- The face side of a humanoid's head shell. It carries the window and two antennas, and is what the public sees.
- Datum: the top of the head's base on the neck axis; x sideways, y back, z up.
- Metal mast inside, 208 mm wide, front face at y = -28. M3 × 8 screws come through its 3 mm from behind at (x, z) = (±96, 81) and (±68, 161).
- Rear shell: meets this part at y = 37; M3 × 10 screws through 4 mm at (±116, 123) and (±76, 27).
- Window pane: 158 × 117 mm, 2 mm thick, z = 29 to 146, its front at y = -72. Display and camera end 2 to 3 mm behind it and give off 4 W.
- Antennas: 6 mm threaded stems at x = ±127, y = -4, z = 59, for a wall of 6 mm.
- The neck needs an opening 72 mm wide below, from y = -32 back.
- Knocks in falls. 12 a year.

A rounded shell of this size would need a large mould, which 12 a year cannot justify. It is printed in ABS, which is tough, sands well and takes paint. The flat rim at y = 37 is the foot it stands on in the printer.

The wall is 2 mm. Solid bosses run from the front wall back to the mast, 9 mm thick, and 12 mm bosses meet the rear shell. All eight hold M3 inserts, since the head is opened often and threads in ABS would wear. With the rear shell off, the mast's screws can be reached.

The pane is glued from inside against a flat seat 2 mm thick. The opening before it is 150 mm wide, so the edge laps the pane by 4 mm at the sides, and it flares forward.

Each antenna sits on a leaning round ear with a 12 mm seat, a 6.5 mm hole and a 6 mm wall. The ear leans by 19°, so a cut alone would flatten only the half above the hole's middle: below it the face falls away by up to 2.1 mm, and the antenna would stand on half a ring and tilt. A round 12 mm pad therefore fills the seat out to x = ±127, with the hole through it. Four 8 mm holes in the chin let air in. The fringe stands 3 mm proud, with a lock of 5.5 mm.

The part in CadQuery (millimetres):

```python
"""Head front. x and y are as in the brief, but the brief's datum, the top of the head's base, lies at z = 499 here."""

import math
import cadquery as cq


def rounded(corners, y=0):
    """The closed outline through corners (x, z) or (x, z, radius), upright at y."""
    runs = []
    for before, corner, after in zip([corners[-1], *corners], corners, [*corners[1:], corners[0]]):
        at, r = cq.Vector(*corner[:2]), corner[2] if len(corner) > 2 else 0
        back, on = (cq.Vector(*before[:2]) - at).normalized(), (cq.Vector(*after[:2]) - at).normalized()
        half = back.getAngle(on) / 2
        crown = at + (back + on).normalized() * (r * (1 / math.sin(half) - 1)) if r else at
        runs.append((at + back * (r / math.tan(half)), crown, at + on * (r / math.tan(half))))
    outline = cq.Workplane("XZ", origin=(0, y, 0)).moveTo(runs[-1][2].x, runs[-1][2].y)
    for start, crown, end in runs:
        outline = outline.lineTo(start.x, start.y)
        if (end - start).Length > 1e-6:
            outline = outline.threePointArc((crown.x, crown.y), (end.x, end.y))
    return outline.close()


def span(u0, u1, v0, v1):
    return [(u0, v0), (u1, v0), (u1, v1), (u0, v1)]


INSERT_D, INSERT_LONG = 4, 6


def evened(rows, count):
    """Rows at even steps on curves through the given ones that never overshoot them: a loft through uneven sections bulges."""
    steps = [math.dist(a[:2], b[:2]) for a, b in zip(rows, rows[1:])]
    rates = [[(v - u) / h for u, v in zip(a, b)] for a, b, h in zip(rows, rows[1:], steps)]
    slopes = [rates[0], *([2 * p * q / (p + q) if p * q > 0 else 0 for p, q in zip(a, b)] for a, b in zip(rates, rates[1:])), rates[-1]]
    out = []
    for i in range(count):
        s, k = i * sum(steps) / (count - 1), 0
        while k < len(steps) - 1 and s > steps[k]:
            s, k = s - steps[k], k + 1
        t, h = s / steps[k], steps[k]
        out.append([(1 + 2 * t) * (1 - t) ** 2 * a + t * (1 - t) ** 2 * h * p + t * t * (3 - 2 * t) * b + t * t * (t - 1) * h * q
                    for a, b, p, q in zip(rows[k], rows[k + 1], slopes[k], slopes[k + 1])])
    return out


def pillow(half, centre, layers, grow=0.0):
    """A smooth solid along y. half is the right half of its front outline; each layer is (y, how far the sides, the top
    and the bottom draw in), and the outline shrinks toward the height centre. grow moves the whole skin outward."""
    wide, top, low = max(p[0] for p in half), half[0][1] - centre, centre - half[-1][1]
    near, far = layers[0][0], layers[-1][0]
    ring = half + [(-x, z) for x, z in reversed(half) if x]
    ring = ring[len(half) - 1:] + ring[:len(half) - 1]  # the seam lies underneath
    steps = [0.0]
    for a, b in zip(ring, [*ring[1:], ring[0]]):
        steps.append(steps[-1] + math.dist(a, b))
    shrink = lambda size, by: (size - by) * (size + grow) / size ** 2
    sections = []
    for y, sides, above, below in evened(layers, 25):
        y += grow * (2 * y - near - far) / (far - near)
        points = [cq.Vector(x * shrink(wide, sides), y, centre + (z - centre) * (shrink(top, above) if z > centre else shrink(low, below)))
                  for x, z in ring]
        sections.append(cq.Wire.assembleEdges([cq.Edge.makeSpline(points, periodic=True, parameters=steps)]))
    return cq.Solid.makeLoft(sections)


def swept(corners, y0, y1, rise=0.0):
    """A prism on a front outline from y0 back to y1, climbing by rise for each millimetre."""
    return cq.Solid.extrudeLinear(rounded(corners, y0).val(), [], cq.Vector(0, y1 - y0, rise * (y1 - y0)))


def flared(*rims):
    """A ruled solid through front outlines, each given as (y, corners)."""
    return cq.Solid.makeLoft([rounded(corners, y).val() for y, corners in rims], True)


HEAD_WALL, HEAD_MID, HEAD_SEAM = 2, 602, 37
HEAD_HALF = [(0, 701), (38, 700), (70, 695), (94, 683), (110, 666), (119, 645), (123, 619), (123, 590), (119, 564), (110, 542), (90, 520), (62, 506), (31, 500), (0, 499)]
HEAD_LAYERS = [(-100, 92, 78, 78), (-98, 62, 53, 52), (-93, 40, 35, 33), (-84, 23, 21, 19), (-69, 10, 10, 9), (-48, 2.5, 3, 3), (-24, 0.3, 0.5, 0.5), (0, 0, 0, 0),
               (24, 1, 1, 3), (47, 6, 6, 10), (67, 17, 15, 20), (83, 34, 29, 34), (94, 58, 50, 53), (100, 92, 78, 78)]
HAIR, LOCK, HAIR_RISE, HAIR_Y = 3, 5.5, 0.3, -110  # how far the fringe and its upper lock stand proud, and their slope
HAIRLINE = [(-150, 628), (-60, 631, 300), (-17, 638), (45, 632, 300), (150, 628), (150, 760), (-150, 760)]
LOCK_LINE = [(-16, 640), (45, 634, 300), (150, 630), (150, 760), (-22, 760), (-49, 664, 34)]
FACE_Y, FACE_HALF, FACE_LOW, FACE_HIGH, FACE_PEAK, FACE_BEVEL = -74, 75, 532, 634, (-17, 641), 10
PANE_LAP = 4
EAR_Y, EAR_Z, EAR_D, EAR_X, EAR_LEAN = -4, 574, 70, 132.5, 19
ANTENNA_Z, ANTENNA_X, ANTENNA_WALL = 558, 127, 6
MAST_Y, NECK_SLOT = -28, 36
MAST_BOSS_SCREWS = [(-96, 580), (96, 580), (-68, 660), (68, 660)]
HEAD_SEAM_SCREWS = [(-116, 622), (116, 622), (-76, 526), (76, 526)]
CHIN_VENTS = [(53, -8), (88, -8)]


def face_opening(more, wall=0):
    x, low, high, corner = FACE_HALF + more + wall, FACE_LOW - more - wall, FACE_HIGH + more / 3 + wall, 17 + more + wall
    return [(-x, low, corner), (x, low, corner), (x, high, 10), (20, high + 1, 150), (FACE_PEAK[0], FACE_PEAK[1] + high - FACE_HIGH), (-40, high + 1, 60), (-x, high, 10)]


def pane_outline():
    x, low, high = FACE_HALF + PANE_LAP, FACE_LOW - PANE_LAP, FACE_PEAK[1] + PANE_LAP
    return [(-x, low, 22), (x, low, 22), (x, high, 18), (-x, high, 18)]


def head_skin(grow):
    return cq.Workplane(obj=pillow(HEAD_HALF, HEAD_MID, HEAD_LAYERS, grow))


def ear(way, wall=0):
    """The leaning boss that carries an antenna."""
    lean = math.radians(EAR_LEAN)
    seat = cq.Plane(origin=(way * EAR_X, EAR_Y, EAR_Z), xDir=(0, 1, 0), normal=(way * math.cos(lean), 0, -math.sin(lean)))
    profile = [(0, -wall), (EAR_D / 2 - wall, -wall, 4), (EAR_D / 2 + 3 - wall, -32), (0, -32)]
    boss = rounded(profile).revolve(360, (0, 0, 0), (0, 1, 0))
    return cq.Workplane(obj=boss.val().moved(cq.Location(seat)))


def above(line, inset=0):
    return swept([(p[0], p[1] + inset, *p[2:]) for p in line], HAIR_Y, HEAD_SEAM - inset, HAIR_RISE)


def head_shell():
    """The whole head as one hollow body, before it is parted."""
    crown = cq.Solid.makeCone(1, 180, 150).moved(
        cq.Location(cq.Plane(origin=(0, 0, HEAD_MID), xDir=(1, 0, 0), normal=(0, -HAIR_RISE, 1)))
    )
    room = (
        head_skin(-HEAD_WALL)
        .union(head_skin(HAIR - HEAD_WALL).intersect(above(HAIRLINE, 2 * HEAD_WALL)))
        # the hollow under the lock
        .union(
            head_skin(LOCK - HEAD_WALL)
            .intersect(crown)
            .intersect(swept(span(-14, 150, HEAD_MID, 760), HAIR_Y, HEAD_SEAM - 3 * HEAD_WALL))
        )
    )
    for way in (1, -1):
        antenna = cq.Workplane("YZ", origin=(way * (ANTENNA_X - ANTENNA_WALL), EAR_Y, ANTENNA_Z))
        room = room.union(ear(way, HEAD_WALL + 1)).cut(antenna.circle(10).extrude(way * 15))
    room = (
        room
        .cut(swept(pane_outline(), FACE_Y, FACE_Y + HEAD_WALL))  # the window's seat
        .cut(flared((FACE_Y + HEAD_WALL, face_opening(0, PANE_LAP + 1)), (HAIR_Y, face_opening(FACE_BEVEL * 1.5, HEAD_WALL))))
        .cut(cq.Workplane("XZ", origin=(0, MAST_Y, 0)).pushPoints(MAST_BOSS_SCREWS).circle(4.5).extrude(80))
        .cut(cq.Workplane("XZ", origin=(0, HEAD_SEAM - 14, 0)).pushPoints(HEAD_SEAM_SCREWS).circle(6).extrude(-70))
    )
    neck = cq.Workplane("XY", origin=(0, MAST_Y - 4, 480)).box(
        2 * NECK_SLOT, HEAD_SEAM + 1 - (MAST_Y - 4), 35, centered=(True, False, False)
    )
    return (
        head_skin(0)
        .union(head_skin(HAIR).intersect(above(HAIRLINE)))
        .union(head_skin(LOCK).intersect(above(LOCK_LINE)))
        .union(ear(1))
        .union(ear(-1))
        .cut(room)
        .cut(flared((FACE_Y, face_opening(0)), (HAIR_Y, face_opening(FACE_BEVEL * 1.5))))
        .cut(swept(face_opening(0), FACE_Y, FACE_Y + 5))
        .cut(neck)
    )


shell = (
    head_shell()
    .cut(cq.Workplane("XY", origin=(0, HEAD_SEAM, 480)).box(320, 120 - HEAD_SEAM, 250, centered=(True, False, False)))
    .cut(cq.Workplane("XZ", origin=(0, MAST_Y, 0)).pushPoints(MAST_BOSS_SCREWS).circle(INSERT_D / 2).extrude(INSERT_LONG + 2))
    .cut(cq.Workplane("XZ", origin=(0, HEAD_SEAM, 0)).pushPoints(HEAD_SEAM_SCREWS).circle(INSERT_D / 2).extrude(INSERT_LONG + 2))
)
for way in (1, -1):
    seat = cq.Workplane("YZ", origin=(way * ANTENNA_X, EAR_Y, ANTENNA_Z))
    vents = cq.Workplane("XY", origin=(0, 0, 480)).pushPoints([(way * x, y) for x, y in CHIN_VENTS])
    shell = (
        shell
        .cut(seat.circle(6).extrude(way * 10))  # the antenna's seat, cut flat above the hole's middle
        .union(seat.circle(6).extrude(-way * ANTENNA_WALL / 2))  # and filled out below it, where the leaning ear falls away
        .cut(seat.circle(3.25).extrude(-way * ANTENNA_WALL))
        .cut(vents.circle(4).extrude(46))
    )

result = shell
```
